The front half of a round robot needs a touch-sensitive wall that slides back 4 mm and swings 0.67 degrees; sizes are in mm from the robot's centre at floor level, angles from the front. A crown is joined on it at height 76, and a strip below at eight points on radius 171.2, at ±10.8, 35.3, 57 and 83.1 degrees, just over a chassis floor at height 27. Springs push forward on it at (±85, 152), height 30, switches touch it at (±66, 160.3), and fixed stops stand at (±62, 156.3). Fixed side walls begin at 91.5 degrees, and nothing may pass radius 185. A camera pane needs an opening 160 by 16 centred at height 54 over a front that is flat for its middle 68 and round beyond, a sensor pane one of 26 by 10 on the right, centred at y 37, height 51. It takes blows of 0.18 J, and 100,000 bumpers are made a year.

A 3 mm wall of PC-ABS takes the blows and spreads them to the stops. It has a radius of 182.5 at the top, leans in 1 degree downward for draft, and is cut flat at 179.3 before the camera. It ends at 89.3 degrees, so full travel and swing stay clear of the side walls.

The foot turns inward at height 21 and stiffens the lower edge. Inside it, just above the chassis floor, are eight bosses bored 1.85 for the strip's screws, each tied to the wall by ribs. Ribs also reach back to the springs, switches and stops, so a push goes straight to them and not through a bending wall. A pointed tongue holds each spring's end.

It is injection moulded in a mould that opens along its height, with one slide for each window. A rib inside each end leans nearly 5 degrees, where the mould's halves shut.

CAD program (CadQuery, mm):

```python
"""Bumper."""

import math
import cadquery as cq

DRAFT, RIB_DRAFT, SHUT_OFF = 1, 0.6, 4  # the last where the mould's halves shut on each other
WALL = 3
SMALL_PILOT = 1.85
SMALL_BOSS = 5
BUMPER_R = 182.5
BUMPER_FLAT = 179.3
FLOOR = 24
FLOOR_TOP = FLOOR + WALL
SHOULDER = 76
DECK = 86
BUMPER_FROM = 89.3
BUMPER_FOOT = 21
BUMPER_RIB_Z = FLOOR_TOP + 0.3  # its ribs ride over the chassis
END_RIB = [(175, BUMPER_RIB_Z), (179, SHOULDER)]  # x, z of the edge of the rib inside each end
STRIP_OUT = 175.2
STRIP_SCREW_R = 171.2
STRIP_SCREWS = (10.8, 35.3, 57, 83.1)
WINDOW_X, WINDOW_Z = 87, (41, 67)
SIDE_WINDOW_Y, SIDE_WINDOW_Z = (24, 50), (46, 56)
BUMP_SPRING = (85, 136)
BUMP_SPRING_L = 16
BUMP_SPRING_D = 5.8
BUMP_SPRING_Z, SPIGOT = FLOOR_TOP + BUMP_SPRING_D / 2, (4.7, 5, 2)  # a flat tongue in each end of the spring
BUMP_SWITCH = (71, 149)
SWITCH_FREE = 11.2


def polar(r, degrees):
    return r * math.cos(math.radians(degrees)), r * math.sin(math.radians(degrees))


def rim(r, degrees):
    """The point at radius r, so many degrees from the front toward the right."""
    return polar(r, 90 - degrees)


def both(*points):
    return [(side * p[0], *p[1:]) for p in points for side in (1, -1)]


def lean(height, draft=DRAFT):
    return abs(height) * math.tan(math.radians(draft))


def rect(x0, x1, y0, y1, r=0):
    return [(x0, y0, r), (x1, y0, r), (x1, y1, r), (x0, y1, r)]


def around(x, y, long, wide, r=0):
    return rect(x - long / 2, x + long / 2, y - wide / 2, y + wide / 2, r)


def outline(corners, inset=0, z=0):
    """A closed wire through corners (x, y) or (x, y, radius), moved inward by inset."""
    if sum(a[0] * b[1] - a[1] * b[0] for a, b in zip(corners, corners[1:] + corners[:1])) < 0:
        corners = corners[::-1]
    spots, ends = [cq.Vector(c[0], c[1], z) for c in corners], []
    for k, spot in enumerate(spots):
        come, go = (spot - spots[k - 1]).normalized(), (spots[(k + 1) % len(spots)] - spot).normalized()
        turn = math.atan2(come.cross(go).z, come.dot(go))
        inward = cq.Vector(0, 0, 1).cross(come + go).normalized()
        tip, side = spot + inward * (inset / math.cos(turn / 2)), math.copysign(1, turn)
        r = max(corners[k][2] - side * inset, 0.1) if any(corners[k][2:]) else 0
        back = r * math.tan(abs(turn) / 2)
        ends.append((tip - come * back, tip + inward * (side * r * (1 / math.cos(turn / 2) - 1)), tip + go * back))
    edges = []
    for (start, middle, end), following in zip(ends, ends[1:] + ends[:1]):
        if (end - start).Length > 1e-6:
            edges.append(cq.Edge.makeThreePointArc(start, middle, end))
        if (following[0] - end).Length > 1e-6:
            edges.append(cq.Edge.makeLine(end, following[0]))
    return cq.Wire.assembleEdges(edges)


def block(corners, z0, z1, inset=0, draft=DRAFT, plane="XY"):
    """The outline at z0, raised or sunk to z1, where its draft makes it smaller."""
    wires = [outline(corners, inset, z0), outline(corners, inset + lean(z1 - z0, draft), z1)]
    solid = cq.Solid.makeLoft(wires, True)
    return cq.Workplane(obj=solid.moved(cq.Location(cq.Plane.named(plane))))


def post(at, d, z0, z1):
    """A round boss or hole of diameter d at z0, which its draft makes smaller toward z1."""
    top_r = d / 2 - lean(z1 - z0, RIB_DRAFT)
    return cq.Workplane(obj=cq.Solid.makeCone(d / 2, top_r, z1 - z0, cq.Vector(at[0], at[1], z0), cq.Vector(0, 0, 1)))


def turned(profile):
    """A profile of corners (r, z) revolved about an upright axis."""
    return (
        cq.Workplane("XZ")
        .polyline(profile)
        .close()
        .revolve(360, (0, 0, 0), (0, 1, 0))
        .rotate((0, 0, 0), (0, 0, 1), -90)
    )


STRIP_POSTS = both(*(rim(STRIP_SCREW_R, a) for a in STRIP_SCREWS))
BUMP_PAD_Y = BUMP_SWITCH[1] + SWITCH_FREE + 0.1


def spigot(x, y, way):
    """A pointed tongue from a seat of the bumper's spring into its coils."""
    wide, long, thick = SPIGOT
    half = [(wide / 2, -0.5), (wide / 2, long - 2.2), (0.9, long)]
    points = [(x + side * dx, y + way * dy) for side, run in ((1, half), (-1, half[::-1])) for dx, dy in run]
    return cq.Workplane("XY", origin=(0, 0, BUMP_SPRING_Z - thick / 2)).polyline(points).close().extrude(thick)


def bowl(r, foot, round_r, rise=0):
    """The body within a side wall that leans out to r at the shoulder and is rounded at its foot; rise gives its inside."""
    top = SHOULDER + bool(rise)
    profile = [
        (0, foot + rise),
        (r - rise - lean(SHOULDER - foot), foot + rise),
        (r - rise + lean(top - SHOULDER), top),
        (0, top),
    ]
    return turned(profile).faces("<Z").edges("%CIRCLE").fillet(max(round_r - rise, 0.5))


def sector(start, end):
    """A wedge between two angles from the front, with draft on its ends."""
    corners = [rim(60, start), *(rim(260, start + (end - start) * k / 4) for k in range(5)), rim(60, end)]
    return block(corners, DECK + 1, 15, inset=-0.4, draft=RIB_DRAFT)


def bumper_body(rise):
    """The bumper is round, with a flat before the camera."""
    y = BUMPER_FLAT - rise
    flat = (
        cq.Workplane("YZ")
        .polyline([(-10, 10), (y - lean(SHOULDER - 10), 10), (y + lean(14), SHOULDER + 14), (-10, SHOULDER + 14)])
        .close()
        .extrude(200, both=True)
    )
    return bowl(BUMPER_R, BUMPER_FOOT, 5, rise).intersect(flat)


def bumper_openings():
    front = rect(7 - WINDOW_X, WINDOW_X - 7, WINDOW_Z[0] + 5, WINDOW_Z[1] - 5, 4)
    side = rect(*SIDE_WINDOW_Y, *SIDE_WINDOW_Z, 3)
    return block(front, -200, -152, draft=RIB_DRAFT, plane="XZ"), block(side, 200, 168, draft=RIB_DRAFT, plane="YZ")


def strip_room():
    """The room in the bumper's foot for its strip and for the chassis."""
    return turned([
        (0, BUMPER_FOOT - 1),
        (STRIP_OUT + 0.1 + lean(BUMPER_RIB_Z - BUMPER_FOOT + 1, SHUT_OFF), BUMPER_FOOT - 1),
        (STRIP_OUT + 0.1, BUMPER_RIB_Z),
        (0, BUMPER_RIB_Z),
    ])


over = BUMPER_RIB_Z
inside = bumper_body(1)
bumper = bumper_body(0).cut(bumper_body(WALL))
end_rib = (
    cq.Workplane("XZ")
    .polyline([(END_RIB[0][0], BUMPER_FOOT), *END_RIB, (BUMPER_R, SHOULDER), (BUMPER_R, BUMPER_FOOT)])
    .close()
    .extrude(-6)
    .intersect(block(rect(170, 190, -2, 4.8), BUMPER_FOOT, SHOULDER, draft=RIB_DRAFT))
    .intersect(inside)
)
bumper = bumper.union(end_rib).union(end_rib.mirror("YZ"))
bumper = bumper.intersect(sector(-BUMPER_FROM, BUMPER_FROM))

# bosses for the strip's screws, whose feet ride on the chassis; pads for springs, switches and stops
ribs = [post(rim(STRIP_SCREW_R, a), SMALL_BOSS, over, 36) for a in STRIP_SCREWS]
ribs += [
    block(shape, BUMPER_FOOT, z).rotate((0, 0, 0), (0, 0, 1), -a)
    for a in STRIP_SCREWS
    for shape, z in ((rect(-1.1, 1.1, 172.6, 182), 35), (rect(-5, 5, 168.3, 182), over + 1.8))
]
x, y = BUMP_SPRING[0], BUMP_SPRING[1] + BUMP_SPRING_L
seat = [
    (x - 3.4, y), (x + 3.4, y), (x + 3.4, y + 2), (x + 1, y + 2),
    (x + 1, y + 12), (x - 1, y + 12), (x - 1, y + 2), (x - 3.4, y + 2),
]
ribs += [block(seat, BUMPER_FOOT, 33, inset=-0.1, draft=RIB_DRAFT)]
ribs += [
    block(around(BUMP_SWITCH[0] + dx, BUMP_PAD_Y + 8, 2.4, 16), BUMPER_FOOT, 33, inset=-0.07, draft=RIB_DRAFT)
    for dx in (-4.8, -9.1)
]
ribs = [rib.intersect(inside) for rib in ribs] + [spigot(x, y, -1)]
bumper = bumper.union(
    cq.Workplane().newObject([shape for rib in ribs for shape in (rib.val(), rib.mirror("YZ").val())])
)

bumper = bumper.cut(strip_room())
for tool in (*(post(p, SMALL_PILOT, over, 36) for p in STRIP_POSTS), *bumper_openings()):
    bumper = bumper.cut(tool)

result = bumper
```
